Each wheel of a powered wheelchair turns on a fixed stub axle. This part joins the stub to the frame and comes off with the wheel. With four wheels, we need 160 a year.

Measure inboard from the axle's collar face:
- The stub is 20 mm in diameter. A nut with a 30 mm washer clamps the part against the collar, over a length of 27 mm.
- A 6 x 6 x 18 mm key is centred at 14 mm and stands 2.5 mm out of the stub.
- The frame's 10 mm aluminium plate begins at 6 mm. It has a 34.1 mm bore and four 6.6 mm holes on a 50 mm circle, reached from inboard.
- The turning hub comes within 1.5 mm outboard of the collar face.

Peak drive torque is 60 N m. A bump puts 1,250 N on the wheel, 58 mm outboard of the collar at the front. The rear wheels have two rows of rollers, and the outer row takes it at 89 mm. Wet, salty roads.

The key decides the material. 60 N m at a 10 mm radius is 6,000 N on about 12 x 2.5 mm of key flank: 200 MPa. That is too near the yield of aluminium for a torque that reverses, so I turn the part from C45 steel and plate it with zinc.

A 34 mm plug fills the plate's bore and takes the wheel's weight without loading the screws in shear. It leaves 7 mm of wall round the stub and 4.2 mm over the keyway, which is broached right through. The 30 mm washer bears on its end.

A 64 mm flange, 6 mm thick, lies against the plate. It has four M6 threads, so the screws come from the inboard side and no nut is needed on the hub side. On a rear wheel's outer row the bump acts 95 mm from the plate, and its 119 N m pulls the most loaded screws by about 1,100 N.

CAD program (CadQuery, mm):

```python
"""Axle receiver. Z runs outboard from the wheel's centre plane; the collar face is at z = -58."""

import cadquery as cq

RECEIVER_END = -85
PLATE_FACE = -64
COLLAR_Z = -58
SEAT_D = 20
KEY = (6, 18)
RECEIVER_D, RECEIVER_FLANGE_D, RECEIVER_SCREW_R = 34, 64, 25
FIT = 0.03
RECEIVER_TAP_D = 6
KEYWAY_TO = SEAT_D / 2 + 2.8

# Barrel, flange and bore
receiver = (
    cq.Workplane("XY", origin=(0, 0, RECEIVER_END))
    .circle(RECEIVER_D / 2)
    .extrude(PLATE_FACE - RECEIVER_END)
    .faces(">Z")
    .workplane(origin=(0, 0, PLATE_FACE))
    .circle(RECEIVER_FLANGE_D / 2)
    .extrude(COLLAR_Z - PLATE_FACE)
    .faces(">Z")
    .workplane(origin=(0, 0, COLLAR_Z))
    .hole(SEAT_D)
)

# Broken edges
receiver = receiver.faces(">Z").edges().chamfer(0.5)
receiver = receiver.faces("<Z").edges(cq.selectors.RadiusNthSelector(0)).chamfer(0.3)
receiver = receiver.faces("<Z").edges(cq.selectors.RadiusNthSelector(-1)).chamfer(1)

# Tapped holes through the flange
receiver = (
    receiver.faces(">Z")
    .workplane(origin=(0, 0, COLLAR_Z))
    .polarArray(RECEIVER_SCREW_R, 45, 360, 4)
    .hole(RECEIVER_TAP_D)
)

# Keyway along the whole bore
keyway = cq.Workplane("XY", origin=(0, 0, RECEIVER_END)).box(
    KEYWAY_TO, KEY[0] + FIT, COLLAR_Z - RECEIVER_END, centered=(False, True, False)
)

result = receiver.cut(keyway)
```
